This piece stands on a table and holds two stepper motors with their shafts crossed. 20 a year, indoors.

Origin on the table under the stand's middle, z up, in mm.
- Lower motor: axis along y at x = 20, z = 56.2; face at y = 5, shaft toward −y.
- Upper motor: axis along x at y = −20, z = 112.7; face at x = −5, shaft toward +x.
- Motors: up to 42.3 square, 40 long; four M3 on a 31 square, pilot 22 × 2. They slide in from behind. M3 × 8 screws with 0.6 washers must enter them by 3 to 4.
- Each shaft turns a disc, 3 thick, that sweeps a radius of 41: the lower in the plane y = −20, the upper in x = 20. Keep 2 clear of the rims.
- On the motors' side: a supply switch, 45 × 18 × 14, and two leads held by 2.5 × 1 ties.

Loads: 30 N along the upper shaft; 30 N down on the upper motor's rear end, when a USB plug is pulled out; 0.41 N·m about each shaft.

Both shafts must stay square to each other, so everything is one piece. At 20 a year I sinter it from PA12 powder, which needs no supports under shelves or in openings.

Two 4 mm uprights stand on a 100 × 100 × 4 mm base and meet at a corner. With 4 mm of wall and the washer, the screws enter the motors by 3.4 mm. The lower disc runs through an 8 mm window in the tall upright, and a notch in the short one lets the upper rim pass.

The window leaves two legs, 17 × 4 mm each. Just above the 21 mm root radius, 30 N along the upper shaft bends them with 2,630 N·mm: 29 MPa without the short upright's help, against about 45 MPa at break. 30 N down on the upper motor's rear end, 42 mm behind the middle of the legs, bends them with 1,260 N·mm: 14 MPa.

Shelves lie 0.5 mm under 42 mm motors, so a 42.3 mm body still slides in. Two 7 mm struts brace the upper shelf. A 5 mm rim holds the switch against the push of its plug, and two small bridges take the ties.

The part in FreeCAD (millimetres):

```python
"""Stand."""

import math
import FreeCAD as App
import Part
from FreeCAD import Vector

MOTOR_W = 42
HOLE_PITCH = 31
CROSS = 20  # the disc planes cross on the upright line x = CROSS, y = -CROSS
LOWER_SHELF = 34.7
RISE = 56.5  # from the lower axis to the upper
SHELF_PLAY = 0.5  # under the motor, for the print's scatter and a 42.3 body
AXIS_OVER = MOTOR_W / 2 + SHELF_PLAY  # above its shelf
LOWER_Z = LOWER_SHELF + AXIS_OVER
UPPER_Z = LOWER_Z + RISE
BASE, BASE_T = 100, 4
UPRIGHT_W, UPRIGHT_T = 42, 4
UPRIGHT_OVER = 42.8  # top edge above the shelf
SETBACK = UPRIGHT_W / 2  # from the crossing line to each upright's face
MOTOR_BACKSET = SETBACK + UPRIGHT_T  # and to each motor's face
CORNER_R = 8
ROOT_R = 21
SHELF_L, SHELF_T = 39, 2
LOWER_COVE, UPPER_COVE = 19, 16  # radii under the shelves
STRUT, STRUT_LEAN, STRUT_BLEND = 7, 30.5, 40
WINDOW_W, WINDOW_SILL = 8, 18
WINDOW_TOP = 95
RIM_ROOM = 2  # between a turning rim and the stand
PILOT_HOLE = 22.5  # for the NEMA 17 pilot
PILOT_LEAD = 0.6
SCREW_HOLE = 3.4  # ISO 273 medium, for M3
DISC_D = 80
BALANCE = 1  # the centre of each disc's rim lies this far off its shaft's axis, so the rim sweeps a radius of 41
DISC_ROOM = DISC_D / 2 + BALANCE + RIM_ROOM
SWITCH_AT = (-20, 38.5)
CRADLE_H, CRADLE_WALL, CRADLE_PLAY, CRADLE_GATE, CRADLE_LEAD = 5, 1.6, 0.3, 12, 0.5
SWITCH_L = 45
SWITCH_W = 18
STRAP_W, STRAP_T = 2.5, 1
EYE_L, EYE_W, EYE_BAR = 7, 3, 2
EYE_ROOM = 1  # round the strap
EYE_H = STRAP_T + EYE_ROOM + EYE_BAR
BASE_EYE_AT = (9, SWITCH_AT[1])
STRUT_EYE_DOWN = 22  # along the far strut, from the shelf
CORNERS = [(x * HOLE_PITCH / 2, y * HOLE_PITCH / 2) for x in (-1, 1) for y in (-1, 1)]
SWITCH = Vector(*SWITCH_AT, BASE_T)
BASE_EYE = App.Placement(Vector(*BASE_EYE_AT, BASE_T), App.Rotation(Vector(0, 0, 1), 180))
STRUT_TOP = App.Placement(
    Vector(CROSS - MOTOR_BACKSET - SHELF_L + CORNER_R, UPRIGHT_W / 2 - CROSS, LOWER_SHELF + RISE - SHELF_T),
    App.Rotation(Vector(0, 1, 0), -STRUT_LEAN))
STRUT_EYE = STRUT_TOP * App.Placement(Vector(STRUT / 2, 0, -STRUT_EYE_DOWN), App.Rotation(Vector(1, 0, 0), -90))
ARC_MID = 1 - math.sqrt(0.5)  # from a quarter arc's end tangents to its middle, for a radius of 1
EPS = 0.01


def arc(*points):
    """An arc through three (x, z) points."""
    return Part.Arc(*[Vector(x, 0, z) for x, z in points]).toShape()


def lines(*points):
    """The edges of a polyline through (x, z) points."""
    return Part.makePolygon([Vector(x, 0, z) for x, z in points]).Edges


def extrude_both(edges, amount):
    """A closed profile on the XZ plane, extruded by amount each way."""
    face = Part.Face(Part.Wire(edges))
    return face.translated(Vector(0, -amount, 0)).extrude(Vector(0, 2 * amount, 0))


def root_outline(low, high, top):
    """A wall from low to high, which flares into the base on both sides."""
    spring, mid = BASE_T + ROOT_R, ROOT_R * ARC_MID
    return [
        *lines((high, spring), (high, top), (low, top), (low, spring)),
        arc((low, spring), (low - mid, BASE_T + mid), (low - ROOT_R, BASE_T)),
        *lines((low - ROOT_R, BASE_T), (low - ROOT_R, 0), (high + ROOT_R, 0), (high + ROOT_R, BASE_T)),
        arc((high + ROOT_R, BASE_T), (high + mid, BASE_T + mid), (high, spring)),
    ]


def upright(shelf, cove):
    """An upright with its root and shelf. Its back lies on x = 0, and the motor's axis runs along x."""
    top, under = shelf + UPRIGHT_OVER, shelf - SHELF_T
    side = extrude_both(root_outline(0, UPRIGHT_T, top), BASE / 2)
    front = extrude_both(root_outline(-UPRIGHT_W / 2, UPRIGHT_W / 2, top), BASE / 2)
    front = front.makeFillet(CORNER_R, [e for e in front.Edges
                                        if e.CenterOfMass.z > top - EPS
                                        and abs(e.CenterOfMass.x) > UPRIGHT_W / 2 - EPS])
    front = front.rotated(Vector(0, 0, 0), Vector(0, 0, 1), 90)
    inside = UPRIGHT_T / 2
    ledge = extrude_both([
        arc((0, under - cove), (-cove * ARC_MID, under - cove * ARC_MID), (-cove, under)),
        *lines((-cove, under), (-SHELF_L, under), (-SHELF_L, shelf), (inside, shelf),
               (inside, under - cove), (0, under - cove)),
    ], BASE / 2)
    post = side.fuse(ledge).removeSplitter().common(front).removeSplitter()
    post = post.makeFillet(CORNER_R, [e for e in post.Edges
                                      if e.CenterOfMass.x < -SHELF_L + EPS
                                      and abs(e.CenterOfMass.y) > UPRIGHT_W / 2 - EPS])
    # NEMA 17 face: pilot opening and four screw holes
    axis, along = shelf + AXIS_OVER, Vector(1, 0, 0)
    post = post.cut(Part.makeCylinder(PILOT_HOLE / 2, UPRIGHT_T, Vector(0, 0, axis), along))
    for y, z in CORNERS:
        post = post.cut(Part.makeCylinder(SCREW_HOLE / 2, UPRIGHT_T, Vector(0, y, axis + z), along))
    mouth = [e for e in post.Edges
             if isinstance(e.Curve, Part.Circle) and math.isclose(e.Curve.Radius, PILOT_HOLE / 2)
             and abs(e.CenterOfMass.x) < EPS]
    return post.makeChamfer(PILOT_LEAD, mouth)


def strut():
    """The brace under the upper shelf, in the frame of its upright."""
    lean, under = math.radians(STRUT_LEAN), LOWER_SHELF + RISE - SHELF_T
    outer = SHELF_L - CORNER_R
    inner = outer - STRUT / math.cos(lean)
    foot = under - outer / math.tan(lean)
    bend = foot - STRUT_BLEND * math.tan(lean / 2)  # where the blend leaves the upright

    def blend(angle):
        return STRUT_BLEND * (math.cos(angle) - 1), bend + STRUT_BLEND * math.sin(angle)

    return extrude_both([
        arc(blend(lean), blend(lean / 2), blend(0)),
        *lines(blend(0), (0, BASE_T), (UPRIGHT_T, BASE_T),
               (UPRIGHT_T, under - (inner + UPRIGHT_T) / math.tan(lean)), (-inner, under),
               (-outer, under), blend(lean)),
    ], STRUT / 2)


def corner_post():
    """Where the uprights meet, with a root that carries theirs round the corner"""
    side = extrude_both(root_outline(-UPRIGHT_T / 2, UPRIGHT_T / 2, LOWER_SHELF + UPRIGHT_OVER - CORNER_R), BASE / 2)
    return side.common(side.rotated(Vector(0, 0, 0), Vector(0, 0, 1), 90)).removeSplitter()


def tie_eye():
    """A bridge for a cable tie, on z = 0; the wires lie on it along x"""
    eye = Part.makeBox(EYE_L, EYE_W, EYE_H, Vector(-EYE_L / 2, -EYE_W / 2, 0))
    eye = eye.makeFillet(EYE_BAR / 2, [e for e in eye.Edges
                                       if e.CenterOfMass.z > EYE_H - EPS
                                       and abs(e.CenterOfMass.x) > EYE_L / 2 - EPS])
    slot = STRAP_W + EYE_ROOM
    return eye.cut(Part.makeBox(slot, EYE_W, STRAP_T + EYE_ROOM, Vector(-slot / 2, -EYE_W / 2, 0)))


def rounded_block(length, width, height, radius):
    """A block on z = 0 with rounded upright edges."""
    block = Part.makeBox(length, width, height, Vector(-length / 2, -width / 2, 0))
    return block.makeFillet(radius, [e for e in block.Edges if abs(e.CenterOfMass.z - height / 2) < EPS])


def cradle():
    """A rim on z = 0 round the supply switch, which takes the push and pull of the adapter's plug"""
    long, wide = SWITCH_L + 2 * CRADLE_PLAY, SWITCH_W + 2 * CRADLE_PLAY
    rim = rounded_block(long + 2 * CRADLE_WALL, wide + 2 * CRADLE_WALL, CRADLE_H, 2 * CRADLE_WALL)
    rim = rim.cut(rounded_block(long, wide, CRADLE_H, CRADLE_WALL))
    rim = rim.makeChamfer(CRADLE_LEAD, [e for e in rim.Edges
                                        if e.CenterOfMass.z > CRADLE_H - EPS
                                        and abs(e.CenterOfMass.x) < long / 2 + EPS
                                        and abs(e.CenterOfMass.y) < wide / 2 + EPS])
    gate = Part.makeBox(2 * long, CRADLE_GATE, CRADLE_H, Vector(-long, -CRADLE_GATE / 2, 0))
    return rim.cut(gate)  # for the plug and the lead


back = CROSS - MOTOR_BACKSET
tall, short = upright(LOWER_SHELF + RISE, UPPER_COVE), upright(LOWER_SHELF, LOWER_COVE)
brace, post, eye, rim = strut(), corner_post(), tie_eye(), cradle()
brace_y = (UPRIGHT_W - STRUT) / 2
stand = Part.makeBox(BASE, BASE, BASE_T, Vector(-BASE / 2, -BASE / 2, 0))
for part in (
    tall.translated(Vector(back, -CROSS, 0)),
    brace.translated(Vector(back, -CROSS - brace_y, 0)),
    brace.translated(Vector(back, -CROSS + brace_y, 0)),
    short.rotated(Vector(0, 0, 0), Vector(0, 0, 1), -90).translated(Vector(CROSS, -back, 0)),
    post.translated(Vector(back + UPRIGHT_T / 2, -back - UPRIGHT_T / 2, 0)),
    eye.transformed(BASE_EYE.toMatrix()),
    eye.transformed(STRUT_EYE.toMatrix()),
    rim.translated(SWITCH),
):
    stand = stand.fuse(part).removeSplitter()
# the roots end at the base's edge
stand = stand.common(Part.makeBox(BASE, BASE, 2 * UPPER_Z, Vector(-BASE / 2, -BASE / 2, 0)))

# The window that the lower disc runs through
window_y = -CROSS - WINDOW_W / 2
window = Part.makeCylinder(DISC_ROOM, WINDOW_W, Vector(CROSS, window_y, LOWER_Z), Vector(0, 1, 0))
window = window.cut(Part.makeBox(BASE, WINDOW_W, 2 * UPPER_Z, Vector(back, window_y, 0)))
window = window.multiFuse([
    Part.makeBox(ROOT_R, WINDOW_W, LOWER_Z - WINDOW_SILL, Vector(back - UPRIGHT_T, window_y, WINDOW_SILL)),
    Part.makeBox(ROOT_R, WINDOW_W, WINDOW_TOP - WINDOW_SILL, Vector(back, window_y, WINDOW_SILL)),
]).removeSplitter()
stand = stand.cut(window)

# A notch in the short upright's top edge lets the upper rim pass
notch = Part.makeCylinder(DISC_ROOM, WINDOW_W, Vector(CROSS - WINDOW_W / 2, -CROSS, UPPER_Z), Vector(1, 0, 0))
stand = stand.cut(notch)

result = stand.removeSplitter()
Part.show(result)
```
